- The coloured middle layer of a toy robot's shell, between a lower tub and a lid. Heights are from the lower seam, plan positions from the centre, front toward -y.
- Plan: 120 x 120 with R21 corners, waist 80 wide over a length of 54. The lid's seam is at 12.5. Four screws inside the shell pull the lid down toward the tub.
- The tub has a lip 0.9 thick and 1.5 high, its outer face 1.1 inside the outline. The lid's lip reaches 1.5 down, its outer face 2.15 inside the upper edge.
- Two eyes, 16.6 across, at x ±13, height 0.7.
- A power slider 6 wide and 5 high at the rear, x 30.2, height 8.2, moves 2 sideways. Its tip is 0.4 inside the outline, and a fingertip must reach it.
- Lamps and a buzzer behind the waist at y 0, height 6.5.
- Toy bricks with 4.8 sockets push on at y ±32.5 and ±40.5, height 4.
- Falls from 850 mm. 20,000 a year.

This is a ring, open above and below, so I mould it in coloured ABS with 2 mm walls and 1 degree of draft. It needs no screws: a step inside the lower edge fits over the tub's lip with 0.15 mm of play, and the lid clamps it from above.

Only the side faces need slides, one each, for eight pegs and a 3.5 mm hole in each waist wall. The pegs are 4.9 mm across and have no draft, so they grip a brick along their length. The eye openings run out at the lower edge and the slider's notch at the upper one, so both release with the main parting.

The slider's tip lies behind the outline, so that a fall lands on the wall. To let a finger reach it, I sink a recess 16 mm wide and about 1 mm deep round the notch. That leaves about 1 mm of wall there.

The part in FreeCAD (millimetres):

```python
"""Band. Heights here count from the floor: the lower seam is at 42.5, the lid's seam at 55."""

import math
import FreeCAD as App
import Part
from FreeCAD import Vector

BODY = 120
CORNER_R = 21
WAIST = 80
RECESS_L = 54
LOBE_R = 4
RECESS_R = 3
SEAM_Z = 42.5
BAND_Z = 55
WALL = 2
DRAFT = 1
FLOOR_R = 0.5  # upright inside corners of the finger recess
LIP = 0.9  # step joints between the layers
LIP_H = 1.5
LIP_PLAY = 0.15
PEG_D = 4.9
PEG_L = 2.7
PEG_PITCH = 8
PEG_Y = 36.5
WAIST_HOLE_D = 3.5  # status and charge lamps on the left; the right one lets the sound out
WAIST_HOLE_Z = 49
EYE_PITCH = 26
EYE_Z = 43.2
EYE_D = 16.6
EYES_X = (-EYE_PITCH / 2, EYE_PITCH / 2)
BOARD_TOP = 48
SLIDE_AT = (30.2, 51.9)  # power switch, 8.6 x 4.4, right angle
SLIDE_TRAVEL = 2
SLIDER_W = 6
SLIDER_H = 5
SLIDER_PLAY = 0.3
SLIDER_Z = BOARD_TOP + 0.2 + SLIDER_H / 2
FINGER_W = 16  # shallow recess in the band, in which a fingertip reaches the slider's ribs
FINGER_DEPTH = 1
FINGER_Z = 45.5


def lean(height, draft=DRAFT):
    """How far a drafted wall leans over a height."""
    return height * math.tan(math.radians(draft))


def wire(corners, z):
    """A closed outline at height z through square corners (x, y, radius)."""
    points = [Vector(x, y, z) for x, y, r in corners]
    arcs = []
    for i, (x, y, r) in enumerate(corners):
        corner = points[i]
        back = (points[i - 1] - corner).normalize()
        ahead = (points[(i + 1) % len(points)] - corner).normalize()
        middle = corner + (back + ahead) * (r * (1 - math.sqrt(0.5)))
        arcs.append((corner + back * r, middle, corner + ahead * r))
    edges = []
    for i, (start, middle, end) in enumerate(arcs):
        if corners[i][2] > 0:
            edges.append(Part.Arc(start, middle, end).toShape())
        edges.append(Part.LineSegment(end, arcs[(i + 1) % len(arcs)][0]).toShape())
    return Part.Wire(edges)


def plan(z, inset=0):
    """The H outline at the seam, or one that lies inset from it."""
    edge = BODY / 2 - inset
    waist = WAIST / 2 - inset
    recess = RECESS_L / 2 + inset
    corner_r = CORNER_R - inset
    recess_r = RECESS_R + inset
    lobe_r = max(LOBE_R - inset, 0.6)
    return wire([
        (edge, edge, corner_r),
        (-edge, edge, corner_r),
        (-edge, recess, lobe_r),
        (-waist, recess, recess_r),
        (-waist, -recess, recess_r),
        (-edge, -recess, lobe_r),
        (-edge, -edge, corner_r),
        (edge, -edge, corner_r),
        (edge, -recess, lobe_r),
        (waist, -recess, recess_r),
        (waist, recess, recess_r),
        (edge, recess, lobe_r),
    ], z)


def drafted_plan(inset=0):
    """The H outline over the height of the band; it narrows on the way up."""
    top = plan(BAND_Z, inset + lean(BAND_Z - SEAM_Z))
    return Part.makeLoft([plan(SEAM_Z, inset), top], True, True)


def pad(w, h, r, at, z):
    x, y = at
    return wire([
        (x + w / 2, y + h / 2, r),
        (x - w / 2, y + h / 2, r),
        (x - w / 2, y - h / 2, r),
        (x + w / 2, y - h / 2, r),
    ], z)


def drafted_pad(w, h, r, at, top, bottom, draft):
    """A pad that has its full size at the top and narrows on the way down."""
    inset = lean(top - bottom, draft)
    low = pad(w - 2 * inset, h - 2 * inset, max(r - inset, 0), at, bottom)
    return Part.makeLoft([low, pad(w, h, r, at, top)], True, True)


def pegs(z):
    """One row of brick pegs on all four lobes."""
    row = [side * PEG_Y + step * PEG_PITCH / 2 for side in (-1, 1) for step in (-1, 1)]
    base = BODY / 2 - WALL / 2
    studs = []
    for side in (1, -1):
        for y in row:
            stud = Part.makeCylinder(PEG_D / 2, BODY / 2 + PEG_L - base, Vector(side * base, y, z), Vector(side, 0, 0))
            rim = [e for e in stud.Edges if isinstance(e.Curve, Part.Circle) and abs(e.CenterOfMass.x) > BODY / 2]
            studs.append(stud.makeFillet(1.1, rim))
    return studs


def switch_notch():
    """The way out for the power slider and the recess round it, in the rear wall of the band."""
    sill = SLIDER_Z - SLIDER_H / 2 - SLIDER_PLAY
    width = SLIDER_W + SLIDE_TRAVEL + 2 * SLIDER_PLAY + 2 * lean(BAND_Z - sill, 4)
    face = BODY / 2 - lean(BAND_Z - SEAM_Z)
    notch = drafted_pad(width, 5 * WALL, 0, (SLIDE_AT[0], BODY / 2), BAND_Z, sill, 4)
    finger = drafted_pad(FINGER_W, 2 * FINGER_DEPTH, FLOOR_R, (SLIDE_AT[0], face), BAND_Z, FINGER_Z, DRAFT)
    return [notch, finger]


band = drafted_plan().cut(drafted_plan(WALL))
band = band.multiFuse(pegs(SEAM_Z + PEG_PITCH / 2)).removeSplitter()

lip = Part.Face(plan(SEAM_Z, WALL - LIP - LIP_PLAY)).extrude(Vector(0, 0, LIP_H + LIP_PLAY))
band = band.cut(lip)

for x in EYES_X:
    eye = Part.makeCylinder((EYE_D + 0.2) / 2, WALL + 2, Vector(x, -BODY / 2 - 1, EYE_Z), Vector(0, 1, 0))
    band = band.cut(eye)

for side in (1, -1):
    hole = Part.makeCylinder(WAIST_HOLE_D / 2, WALL + 0.5, Vector(side * WAIST / 2, 0, WAIST_HOLE_Z), Vector(-side, 0, 0))
    band = band.cut(hole)

for cutter in switch_notch():
    band = band.cut(cutter)

result = band.removeSplitter()
Part.show(result)
```
